A robot's tool shaft is rolled by a rotating spline nut. This pulley turns that nut.

Datum: the nut's end face, z up, on the shaft's axis.

- Nut: 45 mm outside diameter, four M5 threads on a 36 mm circle, 9 mm deep.
- Shaft: 20 mm, passing through and sliding.
- Belt: 3GT, 285 mm long, 20 mm wide, lying from z = -3 to 17. It comes from a 20-tooth pulley with rims; the ratio is 3.75:1.
- The nut's fixed bearing ring, 56 mm across, ends at z = -5.
- From above, a second pulley of 47 mm diameter reaches down to z = 12, and its screw heads, on a 31 mm circle, to z = 8.5. It turns at its own speed.
- Peak torque 12.9 N m, 400 rpm, with frequent reversals.
- Dry, under a cover. 1,500 a year.

The ratio gives 3.75 × 20 = 75 teeth, 70.9 mm over the tips. I turn the pulley from 6061 bar that already has its 3GT teeth, so no tooth cutting is needed. Aluminium keeps the inertia low for the reversals.

The toothed face is 22 mm long, 1 mm more than the belt on each side, from z = -4 to 18. It has no rims, since those of the small pulley guide the belt.

Space along the shaft is short, so the pulley wraps the nut. A 45 mm recess, 4 mm deep, centres on the nut, and a 4 mm web takes the screws. Above it a 52 mm pocket lets the second pulley dip in, with 2.5 mm of radial clearance. Low screw heads of 3.5 mm end at z = 7.5, 1 mm under those above.

At peak torque the belt pulls 12.9 / 0.0358 = 360 N. The web's bore of 22 mm clears the shaft by 1 mm.

The part in FreeCAD (millimetres):

```python
"""Spline nut pulley. Here z = 0 is the lower end of the teeth; the nut's end face, the brief's datum, is at z = 4."""

import math
import FreeCAD as App
import Part
from FreeCAD import Vector


def polar(r, *angles):
    return [Vector(r * math.cos(math.radians(a)), r * math.sin(math.radians(a)), 0) for a in angles]


def bolt_circle(d, count):
    return polar(d / 2, *(360 * k / count for k in range(count)))


def pitch_r(teeth):
    return teeth * BELT_PITCH / math.tau


def tip_r(teeth):
    return pitch_r(teeth) - PITCH_LINE


CLEAR = {3: 3.4, 4: 4.5, 5: 5.5, 10: 11}
BELT_PITCH = 3
PITCH_LINE = 0.38
BELT_PLAY = 1
GROOVE = [(1.14, 0), (0.98, 0.06), (0.9, 0.21), (0.85, 0.43), (0.77, 0.64), (0, 1.14)]  # half a 3GT groove, across and deep: tip R0.25, flank R1.52, root R0.85
J4_BELT_2 = (285, 20, 75, 20)
SPLINE_NUT = (45, 63)
SPLINE_NUT_TOP = 26
SPLINE_CIRCLE = 36
J4_BELT_2_Z = 22
PULLEY_BORE, PULLEY_WEB, PULLEY_POCKET = 22, 4, 52


def turned(profile):
    """Revolves (diameter, z) corners about z."""
    points = [Vector(d / 2, 0, z) for d, z in profile]
    face = Part.Face(Part.makePolygon(points + points[:1]))
    return face.revolve(Vector(0, 0, 0), Vector(0, 0, 1), 360)


def tooth_w(size):
    return size[3] + 2 * BELT_PLAY


def toothed(teeth):
    """The outline of a 3GT pulley, with a groove on +x."""
    r, step = tip_r(teeth), 360 / teeth
    groove = [*((-u, v) for u, v in GROOVE), *GROOVE[-2::-1]]
    points = [[polar(r - v, k * step + math.degrees(u / (r - v)))[0] for u, v in groove] for k in range(teeth)]
    edges = []
    for k, row in enumerate(points):
        edges.append(Part.Arc(points[k - 1][-1], *polar(r, (k - 0.5) * step), row[0]).toShape())
        edges += [Part.Arc(*row[i:i + 3]).toShape() for i in range(0, len(row) - 1, 2)]
    return Part.Face(Part.Wire(edges))


SPLINE_PILOT = SPLINE_NUT_TOP - J4_BELT_2_Z
SPLINE_NUT_PULLEY = dict(teeth=J4_BELT_2[2], top=tooth_w(J4_BELT_2), holes=bolt_circle(SPLINE_CIRCLE, 4), inside=[
    (SPLINE_NUT[0] + 0.6, 0), (SPLINE_NUT[0], 0.3), (SPLINE_NUT[0], SPLINE_PILOT), (PULLEY_BORE, SPLINE_PILOT),
    (PULLEY_BORE, SPLINE_PILOT + PULLEY_WEB), (PULLEY_POCKET, SPLINE_PILOT + PULLEY_WEB), (PULLEY_POCKET, tooth_w(J4_BELT_2))])


def pulley(teeth, top, inside, holes):
    body = toothed(teeth).extrude(Vector(0, 0, top))
    body = body.cut(turned([(0, inside[0][1]), *inside, (0, inside[-1][1])]))
    for at in holes:
        body = body.cut(Part.makeCylinder(CLEAR[5] / 2, top, at))
    return body


result = pulley(**SPLINE_NUT_PULLEY)
Part.show(result)
```
